The air inlet of a large fan is covered by a flat steel guard, 3 mm thick and 1,016 mm in diameter, cut into fine rings and screwed down on a circle of 996 mm. Alone it is too limp. Four ribs, 160 a year, must stiffen it so that a person leaning on its middle with 500 N doesn't push it into the danger zone. The guard's outer face is 26 mm from the rotor and the safety standard asks for 20 mm, so it may give 6 mm. The inlet should stay as open as possible; there is free space outside the guard.

Depth gives stiffness and thickness blocks air, so each rib is a thin strip standing on edge: 4 mm S235, 30 mm deep. It sits on the guard's outer face, where it takes nothing from the distance to the rotor.

The four ribs form a cross. Each lies just to one side of the centre line, so they meet like a pinwheel and can be welded to each other without notches. The bending moment falls towards the rim, and so does the depth: 30 mm out to 200 mm radius, then tapering to 10 mm at 500.

With 500 N at the middle, the two crossed beams carry 250 N each and sag about 3.4 mm, by hand calculation without help from the guard. The stress at the centre is 62,000 / 600 = 104 MPa. Laser cutting gives the taper free of charge; the ribs are welded on and painted.

The model, in build123d:

```python
"""Guard rib."""

import math
from functools import cache
from build123d import *

BARREL_T = 4
INLET_R = 508


def level(z=0):
    return Plane.XY.offset(z)


def rim(points):
    """A closed outline through (u, v); a third number rounds that corner."""
    corners = []
    for before, here, after in zip(points[-1:] + points[:-1], points, points[1:] + points[:1]):
        p = Vector(*here[:2])
        if len(here) == 2:
            corners.append((p,))
            continue
        a, b = (Vector(*before[:2]) - p).normalized(), (Vector(*after[:2]) - p).normalized()
        half, r = math.acos(a.dot(b)) / 2, here[2]
        corners.append((p + a * (r / math.tan(half)), p + (a + b).normalized() * (r / math.sin(half) - r), p + b * (r / math.tan(half))))
    edges = []
    for corner, following in zip(corners, corners[1:] + corners[:1]):
        if len(corner) == 3:
            edges.append(Edge.make_three_point_arc(*corner))
        if (following[0] - corner[-1]).length > 1e-6:
            edges.append(Edge.make_line(corner[-1], following[0]))
    return Wire(edges)


def sketch(plane, outline, *openings):
    return plane * Face(rim(outline) if isinstance(outline, list) else outline, list(openings))


def pad(plane, height, outline, *openings, mode=Mode.ADD):
    extrude(sketch(plane, outline, *openings), height, dir=plane.z_dir, mode=mode)


def plate(plane, t, outline, *openings):
    """A plate that lies centred on the plane."""
    pad(plane.offset(-t / 2), t, outline, *openings)


@cache
def make_guard_rib():
    with BuildPart() as p:
        plate(level(BARREL_T / 2), BARREL_T, [(0, 0), (30, 0), (30, 200, 50), (10, INLET_R - 8, 4), (0, INLET_R - 8)])
    return p.part


result = make_guard_rib()
```
